Two of these tie together the side walls of a 400 mm wide rover, one on each side of the battery. Heights are from the ground, widths from the hull's middle.

The walls' inner faces stand at ±195, with M4 clearance holes at heights 121 and 183. Their floor ledges reach in to ±178 and up to 98, and ribs under the deck's seat come down to 189.5. The floor's top is at 92, with M4 clearance holes at ±60. An electronics tray rests on top by a flange at height 189, with M4 screws at ±60. Along the rover 16 mm is free, centred on the screws.

Battery, motor and signal cables must pass through between heights 110 and 170, at places spread over the whole width. When the rover turns on the spot, each end takes 106 N sideways, acting at ground level. It is dry in there. We need 80 a year.

The piece is a flat frame with threads in its edges, so I cut it by laser from 8 mm 6061 plate and tap it afterwards. Eight millimetres leaves 2 mm of metal on each side of an M4 thread.

The outline fills the space between the walls: 390 mm wide, 92 to 189 high, with the lower corners notched to ±177 and up to 99 to clear the ledges. Three windows of 108 x 66 mm let the cables through almost anywhere across the hull. The 12 mm ribs between them stand at ±60, exactly where the floor and tray screws come, so those threads run into solid metal.

The side force gives 106 x 0.152 = 16 N m about the middle of each end's two screws, or 260 N a screw. Half of the force itself, 53 N, adds to this on the lower screw, which so takes 313 N. Their threads are 12 mm deep. The strips above and below the windows, 16 and 15 mm high, stay below 10 MPa. The windows' corners have a 16 mm radius. Bare laser-cut edges would chafe through the cables' insulation, so before any cable goes in, each window is deburred and lined with a self-adhesive rubber strip, 8 mm wide, 1 mm thick and 320 mm long; this leaves 106 x 64 mm open, from height 108 to 172.

The part in FreeCAD (millimetres):

```python
"""Cross member. Lies flat: x across the hull, y up."""

import FreeCAD as App
import Part
from FreeCAD import Vector

PITCH = {2: 0.4, 2.5: 0.45, 3: 0.5, 4: 0.7, 5: 0.8, 6: 1, 8: 1.25}
HULL_W = 400
BOTTOM = 90
SHEET_T = 2
FLOOR_Z = BOTTOM + SHEET_T
SIDE_WEB = 5
LEDGE_T = 6
SIDE_REBATE = 8
FLOOR_LAP = 14
CROSS_SCREW_Z = (121, 183)
CROSS_T, CROSS_TOP, CROSS_WINDOW, CROSS_WINDOW_PITCH, CROSS_WINDOW_Z = 8, 189, (108, 66, 16), 120, 140
CROSS_WINDOWS = [(k * CROSS_WINDOW_PITCH, CROSS_WINDOW_Z) for k in (-1, 0, 1)]
FLOOR_CROSS_Y = (-60, 60)
TRAY_SCREW_Y = (-60, 60)


def slab(w, h, r, t, at=(0, 0)):
    """A plate centred on that point, with its upright edges rounded."""
    box = Part.makeBox(w, h, t, Vector(at[0] - w / 2, at[1] - h / 2, 0))
    return box.makeFillet(r, [e for e in box.Edges if e.BoundBox.ZLength > t / 2])


def core_depth(size, depth):
    return depth + 3 * PITCH[size]


def tapped(size, depth, points, way):
    """The tools for tapped holes that start at each point."""
    core, deep = round(size - PITCH[size], 1) / 2, core_depth(size, depth)
    way = Vector(*way)
    tools = []
    for p in points:
        start = Vector(*p)
        thread = Part.makeCylinder(size / 2, depth, start, way)
        drill = Part.makeCylinder(core, deep, start, way)
        tip = Part.makeCone(core, 0, 0.6 * core, start + way * deep, way)
        tools.append(thread.multiFuse([drill, tip]))
    return tools


half, notch = HULL_W / 2 - SIDE_WEB, HULL_W / 2 - SIDE_REBATE - FLOOR_LAP - 1
right = [(notch, FLOOR_Z), (notch, FLOOR_Z + LEDGE_T + 1), (half, FLOOR_Z + LEDGE_T + 1), (half, CROSS_TOP)]
points = [Vector(x, y, 0) for x, y in right + [(-x, y) for x, y in reversed(right)]]
member = Part.Face(Part.makePolygon(points + points[:1])).extrude(Vector(0, 0, CROSS_T))

cuts = []
for at in CROSS_WINDOWS:  # deburred, then lined with 1 mm rubber strip
    cuts.append(slab(*CROSS_WINDOW, CROSS_T, at))
for s in (-1, 1):
    cuts += tapped(4, 12, [(s * half, z, CROSS_T / 2) for z in CROSS_SCREW_Z], (-s, 0, 0))
cuts += tapped(4, 10, [(y, FLOOR_Z, CROSS_T / 2) for y in FLOOR_CROSS_Y], (0, 1, 0))
cuts += tapped(4, 10, [(y, CROSS_TOP, CROSS_T / 2) for y in TRAY_SCREW_Y], (0, -1, 0))

result = member.cut(cuts).removeSplitter()
Part.show(result)
```
